Three open toothed belts in a take-out robot, 25 mm wide with 5 mm pitch, each need both ends held, so the yearly need is 1,800. At every end two M6 screws, 9 mm either side of the belt's middle, come through a fixed wall and pull the piece toward it across a gap of 0 to 10 mm; the worst belt carries 760 N of set tension plus a 1,520 N drive peak, and its cords lie 0.6 mm above the tooth roots. A pressure plate 60 mm long and 50 mm wide covers the belt, held by M4 screws 19 mm either side at 9, 23, 37 and 51 mm from the tail. Its underside has a pocket in the middle of the tail end, 22.25 mm long, 29.5 mm wide and 6.25 mm deep, so the piece may stand up into it there.

With 2.3 kN on a small block, the pull must not tip it. The M6 threads therefore lie on the cords' own line, 0.6 mm above the face that carries the belt. That face is too low to surround them, so the tail has a boss 22 mm long, 29 mm wide and 6 mm high, which leaves about 2.4 mm of metal over each screw.

The belt starts just past the boss. The remaining length takes seven tooth grooves, about 330 N each. Below the belt's face the body is 14 mm thick, enough for long M4 threads right through.

The blank is sawn from 6061 flat bar, which gives a cheap start at 1,800 a year. Boss and grooves are milled, and the tail is tapped 17 mm deep in a jig. One symmetrical shape serves all six places.

The model, in CadQuery:

```python
"""Belt anchor."""

import cadquery as cq


def grid(us, vs):
    return [(u, v) for u in us for v in vs]


def pair(half, middle=0):
    return (middle - half, middle + half)


PITCH = {3: 0.5, 4: 0.7, 5: 0.8, 6: 1, 8: 1.25, 10: 1.5, 12: 1.75}  # ISO metric coarse
TAP_DRILL = {3: 2.5, 4: 3.3, 5: 4.2, 6: 5, 8: 6.8, 10: 8.5, 12: 10.2}
TEETH_5M = {"pitch": 5, "depth": 2.1, "radius": 1.5}  # HTD: the belt's tooth
GROOVE_PLAY = 0.25
CORD_Z = 0.6
BELT_W = 25
ANCHOR_L = 60
ANCHOR_W = 50
ANCHOR_T = 14
ANCHOR_PULL = pair(9)
ANCHOR_HOLES = grid((9, 23, 37, 51), pair(19))
ANCHOR_BOSS = (22, 29, 6)  # under a 5M anchor's clamp; it takes the tension screws in line with the belt's cords
BELT_START = ANCHOR_BOSS[0] + 1  # from an anchor's tail


def tap(part, plane, points, m, depth):
    """Blind tapped holes: the drill goes three pitches deeper than the thread."""
    holes = cq.Workplane(plane).pushPoints(points)
    thread = holes.circle(m / 2).extrude(depth)
    drill = cq.Workplane(plane).pushPoints(points).circle(TAP_DRILL[m] / 2).extrude(depth + 3 * PITCH[m])
    return part.cut(thread).cut(drill)


def groove_width(teeth):
    return 2 * teeth["radius"] + GROOVE_PLAY


def held_teeth(teeth):
    """Where the belt's teeth lie in an anchor, from its tail."""
    pitch = teeth["pitch"]
    count = (ANCHOR_L - BELT_START) // pitch
    return [(BELT_START + ANCHOR_L - (count - 1) * pitch) / 2 + k * pitch for k in range(count)]


def anchor_face(part, teeth, thick):
    """The belt lies along x on z = 0, with its teeth in the grooves."""
    width = groove_width(teeth)
    grooves = (
        cq.Workplane("XY")
        .pushPoints(grid(held_teeth(teeth), (0,)))
        .slot2D(BELT_W + width, width, 90)
        .extrude(-teeth["depth"] - GROOVE_PLAY / 2)
    )
    holes = cq.Workplane("XY").pushPoints(ANCHOR_HOLES).circle(4 / 2).extrude(-thick)
    return part.cut(grooves).cut(holes)


def make_belt_anchor():
    boss = (
        cq.Workplane("XY")
        .box(*ANCHOR_BOSS, centered=(False, True, False))
        .edges("|Z and >X")
        .fillet(3.5)
    )
    part = (
        cq.Workplane("XY", origin=(0, 0, -ANCHOR_T))
        .box(ANCHOR_L, ANCHOR_W, ANCHOR_T, centered=(False, True, False))
        .union(boss)
    )
    part = anchor_face(part, TEETH_5M, ANCHOR_T)
    return tap(part, "YZ", grid(ANCHOR_PULL, (CORD_Z,)), 6, 17)


result = make_belt_anchor()
```
